A wafer cassette is carried in one hand by two equal loops that fold down into a tray on its top. Origin: the loop's pivot axis, x along the folded loop, y along the axis, z up; mm.
- Pivots: fixed 3 mm pins at each side, free between y 34 and 49.
- Tray floor: 5 below the axis.
- Rest for the folded grip: 4 below the axis, from x 62 to 112; fingers need room beside the grip.
- Stacking face: 5 above the axis; nothing may pass it when folded.
- The second loop pivots 60 away and folds the other way. Raised, both grips must meet over the middle.
- Load: 190 N on each loop.
- Clean room, washed at 60 °C.
- 1,000 a year.

Rod bent to a U needs no joints that could trap dirt, and 304 stands the washing once polished. I take 8 mm: folded, it lies on its rest and ends 1 mm under the stacking face.

The legs are 86 apart on centre, which places them at y ±43 between the supports. Under 190 N the grip sees at most 190 × 86 / 4 = 4.1 N·m, or 81 MPa. The grip lies 97 from the pivot, so fingers have 31 mm on its inner side, and raised loops touch about 15° past upright. All bends share a 12 mm radius.

The cross holes are 3.2, to turn freely on the pins. Each leg ends 3.5 past the pivot axis. Its end is chamfered by 1.5 because a square corner would swing at 5.3 mm and strike the floor; chamfered, it swings at 4.5.

CAD program (build123d, mm):

```python
"""Handle. Its pivot is the y axis."""

from build123d import *

HANDLE_D, HANDLE_W, HANDLE_L, HANDLE_R = 8, 86, 97, 12  # on the rod's centre line
HANDLE_TAIL, HANDLE_CHAMFER = 3.5, 1.5
HANDLE_HOLE = 3.2

half = HANDLE_W / 2
with BuildPart() as handle:
    with BuildLine() as path:
        FilletPolyline((-HANDLE_TAIL, -half), (HANDLE_L, -half), (HANDLE_L, half), (-HANDLE_TAIL, half),
                       radius=HANDLE_R)
    with BuildSketch(Plane(path.line @ 0, z_dir=path.line % 0)):
        Circle(HANDLE_D / 2)
    sweep()
    chamfer(handle.edges().group_by(Axis.X)[0], HANDLE_CHAMFER)
    with Locations(Rot(90, 0, 0)):
        Hole(HANDLE_HOLE / 2)

result = handle.part
```
